Two of a quadcopter's rotors turn anticlockwise seen from above, and each carries two of these on pivots 19.5 mm from its axis, which comes to 1,600 a year. Each must lift 13.5 N at 3,820 rpm, with 0.75 N m at the shaft for the pair, and 25 N at 5,200 rpm; the next rotor's axis is 636 mm away and has equal blades. At the pivot a 5 mm shoulder screw and two 10 mm washers, 6.5 mm apart, hold it, and for transport it must swing at least 85° to either side past two 6.5 mm posts that stand 10.5 mm from the rotor's axis, square to the line of the pivots.

A large, slow disc needs the least power. The tip lies 248 mm from the pivot, so the disc is 535 mm across and clears its neighbour by 101 mm. Ideal hover then takes 191 W of the 300 W at the shaft.

Seen from above, the blade is widest, 49 mm, at 58 mm from the pivot and tapers to 19 mm, while the thickness falls from 4.4 to 1.6 mm to keep the tip light. The tip ends in a winglet that droops 8 mm.

A narrow neck lets the blade fold past the posts. At 5,200 rpm the blade pulls with an estimated 935 N; on the neck's 45 mm² that is 21 MPa. Lift bends the same neck while the pull straightens it, so the combined load must be tested.

Glass-filled nylon, injection moulded, repeats shape and mass, which balance depends on. The root is 6.5 mm high round a 5.2 mm eye, with a flat for the gate.

The model, in CadQuery:

```python
"""Blade CCW. The origin is the middle of the pivot's eye, 19.5 mm from the rotor's axis; x runs toward the tip, y toward the leading edge and z up."""

import math
import cadquery as cq

ROOT_D = 16
ROOT_FLAT = 7.7
ROOT_T = 5
ROOT_H = 6.5
SHOULDER_D = 5
BLADE = [(0, 6, -6, 0, 0, 4.2), (10, 6.5, -6.5, 0, 0, 4.4), (20, 9.5, -11, 2, -1.5, 4.4), (30, 15, -22, 5, -6.5, 4.2), (42, 18, -29, 6.5, -10, 3.8), (58, 19, -30, 6.5, -10, 3.6),
         (82, 18.5, -28, 6, -7.5, 3.2), (112, 17, -24, 5, -4.5, 2.9), (146, 15, -20, 4.5, -2, 2.6), (180, 13, -16, 4, -0.5, 2.2), (206, 11.5, -13.3, 3.6, 0.3, 2),
         (226, 10.3, -11.6, 3.3, 0.7, 1.8), (240, 9.5, -10.6, 3.1, 0.9, 1.7), (248, 9, -10, 3, 1, 1.6)]  # x, y and z of both edges, thickness
EDGE_T, WINGLET = 0.8, 8


def tan(degrees):
    return math.tan(math.radians(degrees))


def boss(d, height, draft):
    """A round boss, d across at z = 0, that narrows toward both ends."""
    r, h = d / 2, height / 2
    end = r - h * tan(draft)
    return (
        cq.Workplane("XZ")
        .polyline([(0, -h), (end, -h), (r, 0), (end, h), (0, h)])
        .close()
        .revolve(360, (0, 0, 0), (0, 1, 0))
    )


def camber_line(x, lead, trail, z_lead, z_trail):
    camber = 0.04 * (lead - trail) * min(x / 40, 1)
    return [(lead + (trail - lead) * t, z_lead + (z_trail - z_lead) * t + 4 * camber * t * (1 - t)) for t in (0, 0.08, 0.22, 0.4, 0.6, 0.82, 1)]


def airfoil(x, lead, trail, z_lead, z_trail, thickness):
    """A cambered section with a narrow land at each edge; round at the root."""
    swell = (0, 0.55, 0.9, 1, 0.85, 0.5, 0) if x > 15 else (0, 0.55, 0.85, 1, 0.95, 0.75, 0)
    top, low = [
        [(y, z + side * (EDGE_T + (thickness - EDGE_T) * f) / 2) for (y, z), f in zip(camber_line(x, lead, trail, z_lead, z_trail), swell)]
        for side in (1, -1)
    ]
    return (
        cq.Workplane("YZ", origin=(x, 0, 0))
        .spline(top)
        .lineTo(*low[-1])
        .spline(low[-2::-1], includeCurrent=True)
        .close()
        .val()
    )


def make_blade_ccw():
    tip, lead, trail, z_lead, z_trail, _ = BLADE[-1]

    def level(y):
        return z_lead + (z_trail - z_lead) * (lead - y) / (lead - trail)

    winglet = [
        cq.Wire.makePolygon(
            [
                cq.Vector(tip - 0.2 - a, front, level(front) + z),
                cq.Vector(tip - 0.2 - a, back, level(back) + z),
                cq.Vector(tip - b, back, level(back) + z),
                cq.Vector(tip - b, front, level(front) + z),
            ],
            close=True,
        )
        for a, b, front, back, z in ((0, 2.2, lead - 4, trail + 0.6, 0.3), (0.3, 1.6, lead - 9, trail + 3.5, -WINGLET))
    ]
    blade = cq.Solid.makeLoft([airfoil(*station) for station in BLADE])
    bore = cq.Workplane("XY").circle((SHOULDER_D + 0.2) / 2).extrude(ROOT_H, both=True)
    gate = cq.Workplane("XY").box(ROOT_D - ROOT_FLAT, 2 * ROOT_D, 2 * ROOT_H).translate((-(ROOT_D + ROOT_FLAT) / 2, 0, 0))
    return (
        cq.Workplane(obj=blade)
        .union(cq.Workplane(obj=cq.Solid.makeLoft(winglet)))
        .union(boss(ROOT_D, ROOT_T, 3))
        .union(boss(12, ROOT_H, 3))
        .cut(bore)
        .cut(gate)  # land for the gate
    )


result = make_blade_ccw()
```
